Installers saw a busbar's plastic tray to length and need to close the end again by hand. The same piece must fit both ends, so we need 100,000 a year.

Datum: the tray's end face, centreline and underside. The tray is 40.8 wide with R1.2 lower corners. Its floor and side walls are 1.2 thick, the walls at least 11 high. Above the floor it is clear for 5.5 either side of centre.

Four copper strips, 1.8 thick, stand at heights 1.2 to 6.8. Their slots run from −19.2 to −16.4, −15.4 to −11.6, −10.6 to −6.8 and 6.5 to 9.3, mirrored at the other end. The strips start at −19.2, −14.4, −9.6 and 6.5. From 10.3 to 19.2 is empty. Beads on the slots' walls reach up to 1 mm in: the lower ones from height 2 to 5, sloping at 45° to a crest at 3 to 4, and the upper ones from 7.1 to 9.7.

The cap must not seat if copper is closer than 3 mm to the cut. Device faces lie at height 13. Outside the end, sides and underside, 2.5 mm is free. Terminals reach 90 °C; flame class V-0.

A 1.3 mm plate covers the end, and a 0.7 mm lip wraps the underside and both sides for 3.7 mm. I mould it in V-0 polyamide 6, which fills so thin a lip and is tough enough for a push fit. Everything points one way from the plate, so the mould needs no slides.

Six stops, 3 mm long, are mirrored about the centre. At either end four of them line up with the copper strips and two enter empty space. They lie at heights 4.6 to 6.8, which is 0.3 mm below the upper beads, and pass the slopes of the lower ones with at least 0.2 mm to spare sideways. If the copper was cut too long, the cap stands off visibly.

Sawn trays vary, so small ribs make the grip. A tongue passes 0.25 mm above the floor, and two ribs under it, 0.5 mm wide, press the floor onto the lip with 0.08 mm of interference. Two pointed ribs a side push each wall against the outer stop with 0.25 mm to crush. Chamfers and tapered noses start the cap by hand. The plate's top is level with the device faces.

The model, in build123d:

```python
"""End cap. A plate with a lip round three sides of the profile, which is the sawn tray.

The origin is at the foot of the plate's inner face, 0.7 below the tray's underside.
"""

from build123d import *

WIDTH = 42.4
HEIGHT = 13.7
CAP_PLATE, CAP_DEPTH = 1.3, 5
CAP_FLOOR = 0.7  # the lip under the profile
CAP_CLIP, CAP_CORNER_R, CAP_EDGE_R, LIP_END_R = 2.8, 1.6, 1, 0.8
TONGUE_W, TONGUE_H, TONGUE_L = 9, 1.3, 3.4  # reaches over the floor of the middle channel
PINCH = 0.08  # press fit of that floor between the tongue's ribs and the lip
TONGUE_PLAY, TONGUE_RIB_W, TONGUE_RIB_PITCH = 0.25, 0.5, 6  # only two ribs bear; a thick floor crushes them
SETBACK = 3  # stops in the slots keep the copper this far from a cut end, for 7 of creepage between poles
STOP_W, STOP_H, STOP_Z = 1.3, 2.2, 6.4  # their section, and the height of their middle
CAP_PLAY, LEAD_IN = 0.1, 0.3  # between cap and profile, and the chamfer of tongue and stops
CRUSH_H, CRUSH_L, CRUSH_PITCH = 0.35, 2.2, 1.2  # ribs that press the profile's walls onto the outer stops
NOSE_L, NOSE_ANGLE = 0.8, 10  # their lead-in
DRAFT = 0.5
PROFILE_W = 40.8
WALL = 1.2
RIB_T = 1
GAP = 1  # between a copper strip and the tray's ribs
COPPER = 1.8
SLOT_PITCH = COPPER + 2 * GAP + RIB_T
SPINE_Y = {"L1": WALL + 2 * SLOT_PITCH, "L2": WALL + SLOT_PITCH, "L3": WALL, "N": 26.9}  # where the strips start, from the tray's side at y = -20.4
ON_BASE = (Align.CENTER, Align.MIN)

seat_w, tongue_z = PROFILE_W + 2 * CAP_PLAY, CAP_FLOOR + WALL + TONGUE_PLAY
with BuildSketch(Plane.YZ) as outline:
    Rectangle(WIDTH, HEIGHT, align=ON_BASE)
    chamfer(outline.vertices().group_by(Axis.Y)[-1], CAP_CLIP)
    fillet(outline.vertices().group_by(Axis.Y)[0], CAP_CORNER_R)
# Lip, with draft outside and a straight seat
with BuildPart() as lip:
    extrude(outline.sketch, amount=CAP_PLATE - CAP_DEPTH)
    draft(lip.faces() - lip.faces().filter_by(Axis.X), Plane.YZ, -DRAFT)
    fillet(lip.faces().sort_by(Axis.X)[0].edges().group_by(Axis.Z)[-2], LIP_END_R)
    with BuildSketch(Plane.YZ) as seat:
        with Locations((0, CAP_FLOOR)):
            Rectangle(seat_w, HEIGHT, align=ON_BASE)
        fillet(seat.vertices().group_by(Axis.Y)[0], WALL)
    extrude(amount=-CAP_DEPTH, mode=Mode.SUBTRACT)
# Crush ribs, two in each side of the seat
with BuildPart() as ribs:
    with BuildSketch(Plane.YZ):
        for y, turn in (-seat_w / 2, 0), (seat_w / 2, 180):
            with Locations((y, STOP_Z)), GridLocations(0, CRUSH_PITCH, 1, 2):
                RegularPolygon(CRUSH_H, 3, rotation=turn)
    extrude(amount=-CRUSH_L)
    extrude(ribs.faces().group_by(Axis.X)[0], amount=NOSE_L, taper=NOSE_ANGLE)
# Ribs under the tongue, whose noses carry on its chamfer
with BuildPart() as tongue_ribs:
    with BuildSketch(Plane.YZ):
        with Locations((0, CAP_FLOOR + WALL - PINCH)), GridLocations(TONGUE_RIB_PITCH, 0, 2, 1):
            Rectangle(TONGUE_RIB_W, TONGUE_H, align=ON_BASE)
    extrude(amount=-TONGUE_L)
    chamfer(tongue_ribs.edges().group_by(Axis.X)[0].group_by(Axis.Z)[0], LEAD_IN + TONGUE_PLAY + PINCH)
# Plate, rounded at its sides and foot
with BuildPart() as cap:
    extrude(outline.sketch, amount=CAP_PLATE)
    rim = cap.faces().sort_by(Axis.X)[-1].edges()
    fillet(rim.filter_by_position(Axis.Z, -1, HEIGHT - CAP_CLIP), CAP_EDGE_R)
    add(lip.part)
    # Tongue, whose two ribs press the profile's floor onto the lip
    with BuildSketch(Plane.YZ):
        with Locations((0, tongue_z)):
            Rectangle(TONGUE_W, TONGUE_H, align=ON_BASE)
    extrude(amount=-TONGUE_L)
    chamfer(cap.faces(Select.LAST).sort_by(Axis.X)[0].edges(), LEAD_IN)
    # Stops, mirrored so that the cap fits either end: for L3 against the wall, for L2, and for L1 or N
    middle = {pole: abs(y + (COPPER - PROFILE_W) / 2) for pole, y in SPINE_Y.items()}
    stops = (PROFILE_W - STOP_W) / 2 - WALL, middle["L2"], (middle["L1"] + middle["N"]) / 2
    with BuildSketch(Plane.YZ):
        with Locations([(side * y, STOP_Z) for y in stops for side in (-1, 1)]):
            Rectangle(STOP_W, STOP_H)
    extrude(amount=-SETBACK)
    chamfer(cap.faces(Select.LAST).group_by(Axis.X)[0].edges(), LEAD_IN)
    add([ribs.part, tongue_ribs.part])

result = cap.part
```
